Please draw the piece that keeps each track roller at its distance below the carriage: 12,000 a year, four to a stage.

The gap between the carriage's underside and the roller's inner ring is 2.5 mm, and an M5 screw clamps the stack. The inner ring is 5 mm in the bore and 8.6 mm outside. The outer ring turns around it, starts at 9.2 mm, is 17 mm across and ends level with the inner ring, so it must not be rubbed.

Two of the four rollers hang under a 10 mm hole in the carriage, and their screw can stand 0.75 mm off that hole's centre in any direction. There too the spacer has to bear on the carriage all round. The trough around it is 19 mm wide. The worst roller pushes up with about 270 N.

The two faces have opposite needs: wide toward the carriage, narrow toward the roller. So it is a stepped ring, turned from 303 stainless bar in one setting.

The wide part is 15 mm across. With the screw 0.75 mm off centre, it still overlaps the edge of the 10 mm hole by 1.75 mm on its short side, and it stays more than 1 mm clear of the trough's wall.

Toward the roller, a nose 8 mm across and 0.6 mm high touches only the 8.6 mm inner ring and holds the wide part off the turning one. The total length is 2.5 mm, and the 5.1 mm bore centres it closely on the screw.

The model, in build123d:

```python
"""Roller spacer, drawn upside down: the face against the carriage lies at Z = 0, and Z points down to the roller."""

from build123d import *

ROD_Z = 34.5
CAR_Z = 52.5
ROLLER_W = 8
TROUGH_Z = -11.5
SPACER_D, SPACER_NOSE_D, SPACER_NOSE, SPACER_BORE = 15, 8, 0.6, 5.1
ROLLER_Z = ROD_Z - CAR_Z
SPACER_L = TROUGH_Z - ROLLER_Z - ROLLER_W / 2
UP = (Align.CENTER, Align.CENTER, Align.MIN)

with BuildPart() as spacer:
    Cylinder(SPACER_D / 2, SPACER_L - SPACER_NOSE, align=UP)
    Cylinder(SPACER_NOSE_D / 2, SPACER_L, align=UP)
    Hole(SPACER_BORE / 2)

result = spacer.part
```
